An optical encoder needs a holder for its lamp and board. Heights run rearward from the motor bracket's face; angles start at one fixing screw.

- Bracket: recess 57 mm across, 2 deep; two M3 threads on a 78 mm circle, at 0° and 180°. The holder must turn 4° either way for trimming.
- Hub: 16 mm across, spinning on the axis, with a 26 mm flange from 14.
- Code disc: 39 mm across, from 16 to 17.
- Lamp: can 4.7 mm across and 6.2 high, 17.5 mm off the axis at 150°, its base at 5.7; two wires leave outward.
- Board: 70 mm across, underside at 19. Three 2.9 mm tapping screws on a 60 mm circle at -30°, 90° and 210°; two 2.5 mm locating holes on a 58 mm circle at 120° and 285°.

Everything must fit within 103 mm across. It gets hot, near 100 °C. 6,000 a year.

Lamp, disc and board have to line up on one axis. The hub carries the disc, so a single moulding locates lamp and board and is centred in the bracket's recess. PBT-GF30 keeps its shape in the heat.

The foot is 56.9 mm across, which centres it in the recess yet lets it turn. Two ears, 88 mm over their tips, have curved slots 3.4 mm wide that give the 4° either way.

A wall about 2 mm thick rises to 19. A deck from 6 to 8 carries a tube for the lamp, which ends at 12, below the hub's flange. The deck's 18 mm hole clears the hub by 1 mm all round.

Three posts take the board's screws in 2.3 mm holes, 9 mm deep. Two 2.4 mm pegs locate the board, and their unequal spacing allows only one way round. A notch in the foot lets the lamp's wires out. Walls and posts have draft along the axis.

The part in build123d (millimetres):

```python
"""Encoder carrier. Its ears lie along x. The lamp stands up through the deck, the disc turns over it, and the board closes the top."""

from math import radians, tan
from build123d import *

LEAD = 0.5  # lead-in chamfer
CORE_DRAFT = 3
TRACK_R = 17.5
LAMP_ANGLE = 180
CARRIER_SEAT, CARRIER_SEAT_DEPTH, CARRIER_PLAY = 57, 2, 0.1
CARRIER_H, CARRIER_WALL, DECK_H, DECK_HOLE, PLASTIC_DRAFT = 19, 2, 6, 18, 1
EAR_PCD = 78
EAR_ANGLE = 30
EAR_SPAN = 88
EAR_W = 16
EAR_T = 2.5
EAR_SWING = 4
EAR_SLOT_W = 3.4
POST_PCD, POSTS, POST_D, POST_HOLE, POST_HOLE_DEPTH = 60, 3, 6.6, 2.3, 9
PEG_PCD = 58
PEG_ANGLES = (150, 315)
PEG_D = 2.4
PEG_H = 2.6
PEG_POST_D = 4
LAMP_D = 4.7
LAMP_TUBE_D = 8.4
LAMP_TUBE_H = 6
WIRE_NOTCH_W = 8


def section(profile, radius=0):
    """A half section to revolve about z; with a radius, its inside corners are rounded."""
    with BuildSketch(Plane.XZ) as half:
        with BuildLine():
            Polyline(*profile, close=True)
        make_face()
        if radius:
            points = [Vector(point) for point in profile]
            triples = [(points[k - 2], points[k - 1], points[k]) for k in range(len(points))]
            winding = sum(a.cross(b).Z for a, b, _ in triples)
            inside = [b for a, b, c in triples if (b - a).cross(c - b).Z * winding < 0]
            fillet([v for v in half.vertices() if Vector(v) in inside], radius)
    return half.sketch


def slope(length, angle):
    return length * tan(radians(angle))


def wire_notch():
    """The way for the lamp's wires through the carrier's foot."""
    with BuildPart() as notch:
        with BuildSketch(Plane.XY.offset(-CARRIER_SEAT_DEPTH)), PolarLocations(CARRIER_SEAT / 2 - 1, 1, LAMP_ANGLE - EAR_ANGLE):
            Rectangle(3 * CARRIER_WALL, WIRE_NOTCH_W)
        extrude(amount=DECK_H, taper=CORE_DRAFT)
    return notch.part


r, foot, deck_top = (CARRIER_SEAT - CARRIER_PLAY) / 2, 0.2 - CARRIER_SEAT_DEPTH, DECK_H + CARRIER_WALL
inside = r - CARRIER_WALL - 0.3
standing = (Align.CENTER, Align.CENTER, Align.MIN)
with BuildPart() as carrier:
    revolve(section([(inside + 0.2, foot), (r - 0.05, foot), (r, 0), (r - slope(CARRIER_H, PLASTIC_DRAFT), CARRIER_H), (inside + 0.2, CARRIER_H), (inside, deck_top),
                     (DECK_HOLE / 2 + 0.05, deck_top), (DECK_HOLE / 2, DECK_H), (inside, DECK_H)]), Axis.Z)
    # Slotted ears let the holder turn either way for trimming
    with BuildSketch():
        RectangleRounded(EAR_SPAN, EAR_W, 3)
        Circle(r - 1, mode=Mode.SUBTRACT)
        with BuildLine(mode=Mode.PRIVATE):
            swing = CenterArc((0, 0), EAR_PCD / 2, -EAR_SWING, 2 * EAR_SWING)
        with PolarLocations(0, 2):
            SlotArc(swing, EAR_SLOT_W, mode=Mode.SUBTRACT)
    extrude(amount=EAR_T)
    with PolarLocations(POST_PCD / 2, POSTS, -EAR_ANGLE):
        Cone(POST_D / 2, POST_D / 2 - slope(CARRIER_H, PLASTIC_DRAFT), CARRIER_H, align=standing)
        Cone(POST_HOLE / 2 + 0.2, POST_HOLE / 2, CARRIER_H - POST_HOLE_DEPTH - CARRIER_WALL, align=standing, mode=Mode.SUBTRACT)
        with Locations(Pos(Z=CARRIER_H - POST_HOLE_DEPTH)):
            Cone(POST_HOLE / 2 - 0.05, POST_HOLE / 2 + 0.05, POST_HOLE_DEPTH, align=standing, mode=Mode.SUBTRACT)
    with Locations(*[Rot(Z=angle - EAR_ANGLE) * Pos(PEG_PCD / 2) for angle in PEG_ANGLES]):
        Cone(PEG_POST_D / 2, PEG_POST_D / 2 - slope(CARRIER_H, PLASTIC_DRAFT / 2), CARRIER_H, align=standing)
        with Locations(Pos(Z=CARRIER_H)):
            Cylinder(PEG_D / 2, PEG_H, align=standing)
    chamfer(carrier.edges().group_by(Axis.Z)[-1], LEAD)
    with Locations(Rot(Z=LAMP_ANGLE - EAR_ANGLE) * Pos(TRACK_R, 0, DECK_H)):
        Cone(LAMP_TUBE_D / 2, LAMP_TUBE_D / 2 - slope(LAMP_TUBE_H, PLASTIC_DRAFT), LAMP_TUBE_H, align=standing)
        Cone(LAMP_D / 2 + 0.03, LAMP_D / 2 + 0.13, LAMP_TUBE_H, align=standing, mode=Mode.SUBTRACT)
    add(wire_notch(), mode=Mode.SUBTRACT)

result = carrier.part
```
